In a walking robot's right hip, this piece slides fore and aft on the body and carries the leg's upright slides. Datum: body centre; x outward, y along, z up.

- Inboard: two ball-slide blocks, faces at x 12.5, z ±22, M2 threads 14 mm apart. A body dog, 10 long and 8 high, reaches x 14.6 at the datum's height. Travel ±4 mm.
- Level springs, 6.3 mm inside, at x 16.5, z ±22, 21 mm long, press from body lugs at y ±41.
- Outboard: two upright rails, 70 × 13 mm, based at x 18.5, y ±11, M2 holes 60 mm apart.
- They carry a block 36 mm high, centred at z −2, travel ±4 mm. Its springs, 8 mm across and 21 mm long, stand at x 27.5, y ±9.
- Two sensor boards, 40 × 8.5 × 1.6 mm: one upright between the rails, with M2 holes 28 mm apart; one level at z 39.75, facing the body and removable in service, with an M2 nut, 4.35 mm across and 1 mm high, at the middle of its back.

The sole pushes up 13 N at x 120. Six a year.

Two slide pairs at right angles meet here, so the core is a flat 6 mm plate with a seat on each face. It is filament-printed in ABS on its back, which keeps both seats flat. The foot's 13 N, 107 mm outside the inboard seats, loads each level slide with 32 N across their 44 mm spacing.

The plate is 40 mm long, which leaves 21 mm to each lug for the level springs; 10 mm pegs hold them. A ledge above and a foot below reach out to x 33 and take the upright springs in round seats. Ribs stop the block after 4 mm each way, and an 18 mm pocket round the dog does the same fore and aft.

One sensor board lies in a channel between the rails. The other drops into a slot behind the ledge and is held by one screw from outside. Between channel and dog pocket only 1.6 mm of the plate's thickness remains. Ledge and foot meet the plate in strips only 1 mm thick, so the stop ribs and the side rims carry most of the upright springs' load.

CAD program (build123d, mm):

```python
"""Outer carriage."""

from build123d import *

M2_CLEAR = 2.4
M2_PILOT = 1.6
M2_HEAD = 4.5
PLAY = 0.15  # a side, where one piece is pushed into another
WEB_W = 16
SURGE_STOP_X, SURGE_STOP_L, SURGE_STOP_H = 14.6, 10, 8  # a dog that runs in a pocket of the outer carriage
LUG_Y = 41
RAIL_W = 13
RAIL_HOLES = 60
SLIDE_H = 4.5
BLOCK_HOLES = 14
BLOCK_SINK = 2.4  # counterbores of the screws that go into the blocks
TRAVEL = 4  # each way
SURGE_Z, HEAVE_Y = 22, 11  # middles of the level and of the upright slides
SPRING_L = 21
SURGE_SPRING_X = 16.5
HEAVE_SPRING_D = 8
HEAVE_SPRING_X = 27.5
HEAVE_SPRING_Y = 9
PEG_D = 5.6
PEG_TIP = 0.9
SURGE_PEG = 10
OUTER_BACK = WEB_W / 2 + SLIDE_H
OUTER_FLOOR, OUTER_FACE, LEDGE_X = 18.5, 22, 33
OUTER_L = 2 * (LUG_Y - SPRING_L)
OUTER_GAP, LEDGE_TOP, FOOT_BOTTOM, LIP_Z = 35.5, 42, -43, 39.5
RIM_W, RIM_H = 2, 1
WAIST_H = 20
CHANNEL_W, CHANNEL_FLOOR = 8.8, 16.5  # for the heave sensor
STOP_X, WIRE_WAY = 26, 4.4
NOTCH_W, NOTCH_X = 6, 26.5
SLOT_X, LIP_L = 15.9, 8
PCB_T = 1.6
SENSOR_BOARD_L, SENSOR_BOARD_W = 40, 8.5
SENSOR_SCREW_X, SENSOR_SCREW_DEPTH = 14, 4  # two screws place a heave board within 0.3, of the 1 that the sensor has to spare
SOLDER_NUT_D = 4.35
SOLDER_NUT_H = 1
WIRE_PAD_X = 18.2
SOLDER_L, SOLDER_H = 3.6, 1  # room for the soldered joints of a sensor board's lead
SENSOR_Z = OUTER_GAP + SENSOR_BOARD_W / 2
HIP_Z = -2
SENSOR_SEATS = {"surge": ((SLOT_X + PCB_T, 0, SENSOR_Z), (-1, 0, 0), (0, 1, 0)),  # a board's middle, the way it faces, and the way to its lead
                "heave": ((CHANNEL_FLOOR, 0, HIP_Z), (1, 0, 0), (0, 0, 1))}
INNER_H = 36
BOTH = (1, -1)


def along(origin, way, x_dir=None):
    """The place at origin whose z points that way."""
    return Plane(origin, x_dir=x_dir, z_dir=way).location


def block(x, y, z):
    """A box between limits; a single number is a width about the middle."""
    x, y, z = (sorted(v) if isinstance(v, tuple) else (-v / 2, v / 2) for v in (x, y, z))
    return Solid.make_box(x[1] - x[0], y[1] - y[0], z[1] - z[0], Plane((x[0], y[0], z[0])))


def round_bar(d, start, way, length):
    """A cylinder from start, for pegs and holes."""
    return Solid.make_cylinder(d / 2, length, Plane(start, z_dir=way))


def peg(start, way, length):
    """A spring's peg, with a tip that leads the coil on."""
    r = PEG_D / 2
    section = [(0, 0), (r, 0), (r, length - PEG_TIP), (r - PEG_TIP, length), (0, length)]
    return along(start, way) * Solid.revolve(Face(Wire.make_polygon([(x, 0, z) for x, z in section])), 360, Axis.Z)


with BuildPart() as carriage:
    with BuildSketch(Plane.XZ):  # plate with the ledge above and the foot below
        Polygon((OUTER_BACK, -LIP_Z), (SLOT_X, -LIP_Z), (SLOT_X, -OUTER_GAP - 1), (OUTER_FLOOR, -OUTER_GAP - 1), (OUTER_FLOOR, FOOT_BOTTOM),
                (LEDGE_X, FOOT_BOTTOM), (LEDGE_X, -OUTER_GAP), (OUTER_FACE, -OUTER_GAP), (OUTER_FACE, OUTER_GAP), (LEDGE_X, OUTER_GAP), (LEDGE_X, LEDGE_TOP),
                (SLOT_X + PCB_T + RIM_W, LEDGE_TOP), (SLOT_X + PCB_T + RIM_W, LEDGE_TOP + RIM_H), (SLOT_X + PCB_T, LEDGE_TOP + RIM_H), (SLOT_X + PCB_T, OUTER_GAP),
                (OUTER_BACK, OUTER_GAP), align=None)
    extrude(amount=OUTER_L / 2, both=True)
    add(block((NOTCH_X, LEDGE_X), NOTCH_W, (FOOT_BOTTOM, LEDGE_TOP)), mode=Mode.SUBTRACT)
    fillet(carriage.edges().filter_by(Axis.Z).group_by(Axis.X)[-1], 1)
    add(block((OUTER_BACK, SLOT_X - PLAY), (-OUTER_L / 2, LIP_L - OUTER_L / 2), (OUTER_GAP, LIP_Z)))  # lip of the sensor board's slot
    pocket = 2 * (HEAVE_Y + RAIL_W / 2 + PLAY)
    add(block((OUTER_FLOOR, OUTER_FACE), pocket, 2 * OUTER_GAP), mode=Mode.SUBTRACT)  # seat of the upright slides
    add([block((OUTER_BACK, OUTER_FACE), (end * pocket / 2, end * OUTER_L / 2), WAIST_H) for end in BOTH], mode=Mode.SUBTRACT)
    low, high = HIP_Z - INNER_H / 2 - TRAVEL, HIP_Z + INNER_H / 2 + TRAVEL
    add(block((CHANNEL_FLOOR, OUTER_FLOOR), CHANNEL_W, (HIP_Z - SENSOR_BOARD_L / 2 - PLAY, OUTER_GAP)), mode=Mode.SUBTRACT)  # its end is the heave board's shoulder
    add(block((OUTER_BACK, SURGE_STOP_X + 2 * PLAY), SURGE_STOP_L + 2 * TRAVEL, SURGE_STOP_H + 1), mode=Mode.SUBTRACT)  # its ends stop the surge
    add(block((CHANNEL_FLOOR, STOP_X), CHANNEL_W - 2 * PLAY, (-OUTER_GAP, low)))  # stops of the inner carriage
    add([block((CHANNEL_FLOOR, STOP_X), (end * WIRE_WAY / 2, end * CHANNEL_W / 2), (high, OUTER_GAP)) for end in BOTH])
    add([peg((SURGE_SPRING_X, end * OUTER_L / 2, level * SURGE_Z), (0, end, 0), SURGE_PEG) for end in BOTH for level in BOTH])
    with Locations(*[along(*seat) for seat in SENSOR_SEATS.values()]):  # under each sensor board: room for its solder
        add(block((WIRE_PAD_X - SOLDER_L / 2, WIRE_PAD_X + SOLDER_L / 2), SENSOR_BOARD_W, (-SOLDER_H, 0)), mode=Mode.SUBTRACT)
    with Locations(along(*SENSOR_SEATS["heave"])):
        add([round_bar(M2_PILOT, (end * SENSOR_SCREW_X, 0, 0), (0, 0, -1), SENSOR_SCREW_DEPTH) for end in BOTH], mode=Mode.SUBTRACT)
    with BuildSketch(Plane.YZ.offset(SLOT_X + PCB_T)):  # the surge board's nut drops down this slot, and is screwed from the ledge's notch
        with Locations((0, SENSOR_Z + SENSOR_BOARD_W / 2)):
            SlotCenterToCenter(SENSOR_BOARD_W, SOLDER_NUT_D + 2 * PLAY, rotation=90)
    extrude(amount=SOLDER_NUT_H, mode=Mode.SUBTRACT)
    add(round_bar(M2_CLEAR, (NOTCH_X, 0, SENSOR_Z), (-1, 0, 0), NOTCH_X - SLOT_X - PCB_T), mode=Mode.SUBTRACT)
    add([round_bar(HEAVE_SPRING_D + 0.6, (HEAVE_SPRING_X, end * HEAVE_SPRING_Y, HIP_Z + level * INNER_H / 2), (0, 0, level), SPRING_L)
         for end in BOTH for level in BOTH], mode=Mode.SUBTRACT)
    for end in BOTH:
        for level in BOTH:
            with Locations(along((OUTER_FLOOR, end * BLOCK_HOLES / 2, level * SURGE_Z), (1, 0, 0))):
                CounterBoreHole(M2_CLEAR / 2, M2_HEAD / 2, BLOCK_SINK, OUTER_FLOOR - OUTER_BACK)
            add(round_bar(M2_PILOT, (OUTER_BACK, end * HEAVE_Y, level * RAIL_HOLES / 2), (1, 0, 0), OUTER_FLOOR - OUTER_BACK), mode=Mode.SUBTRACT)

result = carriage.part
```
